A small gearbox has two sliding dog rings. A fork moves each ring, and this part carries the fork's motion out of the case to an arm driven by a servo. The same part should serve both places.

Lengths along the rod, from the fork's middle at rest:

- Fork hub: 4.6 mm wide, centred on 0. Arm hub: from 24.5 to 32.5. Both are bored to suit the rod, and neither may turn or slide on it.
- Plain plastic guides, bored to suit: in one place from -23.2 to -17.2 and 14.3 to 17.3, with a stroke of -5.4; in the other from -20.6 to -10.8 and 8.7 to 18.5, with a stroke of +5.4.
- The servo pushes lengthwise, up to 44 mm off the rod's axis, with up to 8 N when the dogs slip straight in, up to 20 N when they meet tip to tip, as they do in most shifts, and 34 N if it stalls.
- Grease inside, mud and water outside.
- 10,000 a year; fork and arm come off for repair.

The rod has to slide in plastic and stay free of rust outside the case, so I turn it from bright 303 stainless bar, 4 mm thick and 56.5 mm long. Its nose reaches 22 mm past the fork's middle, which keeps it in the front guide over the whole stroke in both places.

Fork and arm each sit on a milled flat, 1.4 mm from the axis, which stops them turning. The end of the flat is a shoulder on one side of the hub, and a clip in a 3.2 mm groove holds the other. No cross pin weakens the rod, and both parts come off with a clip.

The off-centre push bends the rod where the arm's flat begins. A normal shift, with the dogs tip to tip, gives 20 x 44 / 4.9 = 180 MPa, close to what soft 303 carries. A stalled servo gives about 300 MPa, more than soft 303 carries, so the stall relies on the drawn bar's extra strength and has to be tested.

The part in CadQuery (millimetres):

```python
"""Shift rod. From the middle of its fork."""

import cadquery as cq

EDGE = 0.3  # lead-in on shafts and bores
ROD_D = 4
ROD_FLAT = 1.4
ROD_NOSE = 22
FORK_HUB = 4.6
ARM_FROM = 24.5
ARM_HUB = 8

CLIP_GROOVE = 0.7
ROD_END = ARM_FROM + ARM_HUB + 2
ROD_FLATS = [(ROD_FLAT, -ROD_NOSE, FORK_HUB / 2), (ROD_FLAT, ARM_FROM, ROD_END)]
ROD_GROOVES = [(3.2, -FORK_HUB / 2 - CLIP_GROOVE, -FORK_HUB / 2), (3.2, ARM_FROM + ARM_HUB, ARM_FROM + ARM_HUB + CLIP_GROOVE)]

rod = (
    cq.Workplane("XY", origin=(0, 0, -ROD_NOSE))
    .circle(ROD_D / 2)
    .extrude(ROD_NOSE + ROD_END)
    .faces("<Z or >Z")
    .edges()
    .chamfer(EDGE)
)

for d, z0, z1 in ROD_GROOVES:
    ring = cq.Workplane("XY", origin=(0, 0, z0)).circle(d / 2 + 5).circle(d / 2).extrude(z1 - z0)
    rod = rod.cut(ring)

for height, z0, z1 in ROD_FLATS:
    flat = cq.Workplane("XY", origin=(height, 0, z0)).box(5, 10, z1 - z0, centered=(False, True, False))
    rod = rod.cut(flat)

result = rod
```
